- Job: joins three parallel rods of an air cylinder and carries the customer's tool on its front.
- Datum: centre of the tool pattern, x across, z up.
- Tool: four M8 screws on 80 x 40 mm, each with a 12 mm centring sleeve. Tools are changed often, and nothing may stand out of the face.
- Guide rods: at x ±62.5, z -7; ends 19.9 mm in diameter. These two set the position.
- Piston rod: at x 0, z -2.2; end 15 mm in diameter. It must not be forced sideways.
- All three rods end in one plane and have M10 threads 22 mm deep.
- The cylinder's front face lies 5 mm behind that plane at rest, and 1.2 mm nearer in a hard stop. No contact allowed.
- Loads: 3,117 N along the piston rod, and about 6,000 N in end blows; 250 N sideways, 50 mm in front.
- Room: 180 x 90 mm.
- Quantity: 1,500 a year.

Frequent tool changes wear threads, so I use steel C45, milled from flat bar and zinc plated. The plate is 160 x 76 x 16 mm. With an end blow in the middle and tool screws 80 mm apart, the moment is 6,000 x 80 / 4 = 120 N m. Across the 18 mm screw sink that is about 50 MPa.

The back has recesses 3 mm deep. Two are 20 mm and locate the guide rods. The middle one is 15.5 mm, so the piston rod finds its own place. The depth leaves 2 mm to the cylinder at rest and 0.8 mm in a hard stop.

From the front, 18 mm counterbores 7 mm deep hide low M10 heads of 6.7 mm. That leaves 6 mm of steel under each head, and a 25 mm screw reaches 19 mm into its rod. The M8 tool holes go right through, with 12 mm sleeve recesses 2.6 mm deep. Tool screws may reach at most 16 mm in from the face: a longer one stands out of the back and can strike the cylinder.

CAD program (CadQuery, mm):

```python
"""Yoke. It lies on its back, z = 0, with the tool face up: y here is the brief's z, from the same centre.
PISTON_Z, GUIDE_Z and YOKE_Z are heights above the cylinder's underside."""

import cadquery as cq

PISTON_Z = 36.8
GUIDE_X, GUIDE_Z = 62.5, 32
EDGE, BREAK = 0.3, 0.2
LEAD = 0.5  # lead-in of seats and spigots
M8 = (8, 1.25, 6.8)
BODY_H = 78
CORNER = 2
CENTRING_D = 12  # H7 recess for a 12 mm centring sleeve
CENTRING_DEPTH = 2.6
PATTERN_W, PATTERN_H = 80, 40
YOKE_W = 160
YOKE_H = 76
YOKE_T = 16
YOKE_Z = BODY_H / 2
HEAD_SINK_D = 18
HEAD_SINK = 7
SCREW_HOLE = 10.5
ROD_RECESS = 3  # in the yoke's back
ROD_FLOAT = 0.5  # lets the piston rod find its place in the yoke
GUIDE_D = 20
ROD_NECK_D = 15
GUIDES = [(-GUIDE_X, GUIDE_Z), (GUIDE_X, GUIDE_Z)]
RODS = [GUIDES[0], (0, PISTON_Z), GUIDES[1]]
PATTERN = [(i * PATTERN_W / 2, k * PATTERN_H / 2) for i, k in ((-1, -1), (-1, 1), (1, 1), (1, -1))]


def cutter(points):
    """The room of a round hole that goes down from z = 0."""
    section = cq.Workplane("XZ").polyline([(0, 0), *points, (0, points[-1][1])]).close()
    return section.revolve(360, (0, 0, 0), (0, 1, 0))


def centring_recess(thread):
    r, t = CENTRING_D / 2, thread[0] / 2
    return cutter([(r + EDGE, 0), (r, -EDGE), (r, -CENTRING_DEPTH), (t + EDGE, -CENTRING_DEPTH), (t, -CENTRING_DEPTH - EDGE)])


def broken_edge(d):
    return cutter([(d / 2 + BREAK, 0), (d / 2, -BREAK)])


YOKE_RODS = [(x, z - YOKE_Z) for x, z in RODS]
YOKE_RECESS_DS = (GUIDE_D, ROD_NECK_D + ROD_FLOAT, GUIDE_D)

yoke = (
    cq.Workplane("XY")
    .box(YOKE_W, YOKE_H, YOKE_T, centered=(True, True, False))
    .edges("|Z")
    .chamfer(CORNER)
    .faces("|Z")
    .edges()
    .chamfer(EDGE)
    .faces(">Z")
    .workplane(origin=(0, 0, YOKE_T))
    .pushPoints(YOKE_RODS)
    .cboreHole(SCREW_HOLE, HEAD_SINK_D, HEAD_SINK)
)
for x, y in YOKE_RODS:
    yoke = yoke.cut(broken_edge(HEAD_SINK_D).translate((x, y, YOKE_T)))

# Tool face: four M8 holes with centring recesses
yoke = yoke.faces(">Z").workplane(origin=(0, 0, YOKE_T)).pushPoints(PATTERN).hole(M8[0])
for x, y in PATTERN:
    yoke = yoke.cut(centring_recess(M8).translate((x, y, YOKE_T)))

# Recesses for the three rods
for (x, y), d in zip(YOKE_RODS, YOKE_RECESS_DS):
    recess = cutter([(d / 2 + LEAD, 0), (d / 2, -LEAD), (d / 2, -ROD_RECESS)])
    yoke = yoke.cut(recess.rotate((0, 0, 0), (1, 0, 0), 180).translate((x, y, 0)))

result = yoke
```
